- A steel strap holds a round housing on its saddle. At each end it turns outward into a flat tab, which an M6 socket screw pulls down. This part goes between screw head and tab and keeps the tab flat.
- Datum: the screw's axis. The strap's upright wall is centred 14.7 mm away, and the bend's inside radius ends at 11.9 mm.
- The tab is 20 mm wide and 1.5 mm thick, has a 7 mm hole, and ends 10 mm beyond the axis. Nothing supports it from below.
- Screw head: 10 mm across.
- Load: 200 N a screw, from a 16 kg housing on four screws at 5 g.
- Seawater, against stainless steel. 96 a year.

The screw head, 10 mm across over a 7 mm hole, would bear on a ring only 1.5 mm wide and dish the thin tab. A 20 mm square spreads the pull over the tab's whole width. It ends 1.9 mm before the bend, so it can't ride up on the radius while it sits square. Turned by 45° its corners would reach 13.3 mm and ride up, so hold it square while the screw is tightened.

It can't spare the bend itself. The head's rim still pulls 14.7 − 5 = 9.7 mm from the wall, and 200 N on a section of 20 × 1.5² / 6 = 7.5 mm³ gives about 260 MPa, above annealed 316's 205. A 5 g knock may set the tab, and the screw must then be drawn up again.

At 4 mm it is (4 / 1.5)³ = 19 times as stiff as the tab, and so stays flat. The same steel as strap and screw avoids a galvanic pair. It is cut by laser with its 6.6 mm hole and 2 mm corners, tumbled to take off the burr, and passivated. Being square, it fits at any quarter turn.

The part in OpenSCAD (millimetres):

```openscad
// Band pad. Holds a band's tab flat up to its bend.

$fn = 96;

eps = 0.01;
clear_6 = 6.6;
band_w = 20;
band_pad = 4;
corner = 2;

module centred(size, radius) {
    offset(r = radius)
        square([size[0] - 2 * radius, size[1] - 2 * radius], center = true);
}

difference() {
    linear_extrude(band_pad)
        centred([band_w, band_w], corner);
    translate([0, 0, -eps])
        cylinder(d = clear_6, h = band_pad + 2 * eps);
}
```
